Under each motor of a 0.87 kg quadcopter, the arm's tip needs a shoe to land on and a buffer against side knocks, 4,800 a year. From the motor's axis outward, the 5 mm thick arm is 22 mm wide as far as 7 mm, then narrows to 7 mm at its end, 20.5 mm out, with its underside 6 mm above the ground. A triangular window through it is 9.2 mm wide at 10.5 mm out and closes toward 19.5 mm. Four M3 screws enter the motor from below on a 16 mm circle, at 45° to the arm, and the motor must stay clamped hard to the arm; a 6.5 mm hole on the axis gives access to the shaft's end screw, and a corner landing brings 90 N.

TPU takes the blows and grips the ground, but it creeps, so no motor clamp should rely on it. I let two diagonal screws pass through 6.2 mm holes, where their 5.7 mm heads bear on the arm itself. The other two holes are 3.2 mm, and flanged screws hold the guard there, only snug.

The floor is 2 mm thick. Near the tip a foot with 25° sides goes down the remaining 4 mm to the ground, outboard of the motor screws so that their heads stay clear. A pocket from above, under the arm's window, leaves 2 mm at its sole and takes the middle out of a lump 6 mm thick. Flanks of about 4 mm remain beside it, twice the floor, and may still sink a little; the foot's inboard side thins to 0.8 mm at the pocket's bottom edge.

Round the tip a rim rises 5.5 mm, half a millimetre above the arm, and so meets a wall before the arm does. It starts 7.5 mm out and has 0.15 mm of play. The mould parts at the face on the arm, with 1.5° of draft on floor and rim.

CAD program (build123d, mm):

```python
"""Arm guard. A shoe under the motor, with a rim round the arm's tip and a foot; x runs outward along the arm."""

import math
from build123d import *

ARM_Z = 6
M3_CLEAR = 3.2
ARM_HALF = 7
ARM_HEAD = [(-20, ARM_HALF, 20), (-9, 11, 6), (7, 11, 6), (20.5, 3.5, 4)]
ARM_WINDOW = [(10.5, 4.6, 1.5), (19.5, 0, 1.5), (10.5, -4.6, 1.5)]
MOTOR_PCD = 16
SHAFT_HOLE = 6.5
DRAFT = 1.5
GUARD_EDGE = [(-12, 8.5, 3), (-8, 13, 5), (8, 13.3, 7), (23, 5, 5.5)]
GUARD_FLOOR, GUARD_RIM, GUARD_RIM_FROM, GUARD_PLAY = 2, 5.5, 7.5, 0.15
HEAD_WAY = 6.2  # passes a motor screw's head, but not a guard screw's flange
GUARD_FOOT, FOOT_SLOPE, FOOT_CORE_SLOPE = [(9.4, 8.5, 3), (20, 4.5, 3)], 25, 10


def outline(corners):
    """A face inside corners (x, y, radius)."""
    if sum(a[0] * b[1] - a[1] * b[0] for a, b in zip(corners, [*corners[1:], corners[0]])) < 0:
        corners = corners[::-1]
    with BuildSketch() as sketch:
        with BuildLine():
            FilletPolyline([c[:2] for c in corners], radius=[c[2] for c in corners], close=True)
        make_face()
    return sketch.face()


def about_x(half):
    return [*half, *((x, -y, r) for x, y, r in reversed(half))]


def ring_of(count, diameter, first=0):
    return [(diameter / 2 * math.cos(a), diameter / 2 * math.sin(a)) for a in (math.radians(first + 360 * k / count) for k in range(count))]


MOTOR_HOLES = ring_of(4, MOTOR_PCD, 45)
CLAMP_HOLES, GUARD_HOLES = MOTOR_HOLES[0::2], MOTOR_HOLES[1::2]


def guard_pocket():
    """Cores the guard's foot from above"""
    with BuildPart() as part:
        extrude(Pos(0, 0, ARM_Z) * -outline(ARM_WINDOW), ARM_Z - GUARD_FLOOR, taper=FOOT_CORE_SLOPE)
    return part.part


edge, tip, core = outline(about_x(GUARD_EDGE)), offset(outline(about_x(ARM_HEAD[1:])), GUARD_PLAY), guard_pocket()
with BuildPart() as part:
    extrude(Pos(0, 0, ARM_Z) * edge, GUARD_RIM, taper=DRAFT)
    extrude(Pos(0, 0, ARM_Z) * tip, GUARD_RIM, taper=-DRAFT, mode=Mode.SUBTRACT)
    split(bisect_by=Plane((GUARD_RIM_FROM, 0, ARM_Z), z_dir=(1, 0, -0.5)))
    extrude(Pos(0, 0, ARM_Z) * -edge, GUARD_FLOOR, taper=DRAFT)
    extrude(Pos(0, 0, ARM_Z - GUARD_FLOOR) * -outline(about_x(GUARD_FOOT)), ARM_Z - GUARD_FLOOR, taper=FOOT_SLOPE)
    add(core, mode=Mode.SUBTRACT)
    with Locations(*CLAMP_HOLES):
        Hole(HEAD_WAY / 2)  # these two screws bear on the arm itself and clamp the motor hard
    with Locations(*GUARD_HOLES):
        Hole(M3_CLEAR / 2)  # these two hold the guard under their flanges
    Hole(SHAFT_HOLE / 2)

result = part.part
```
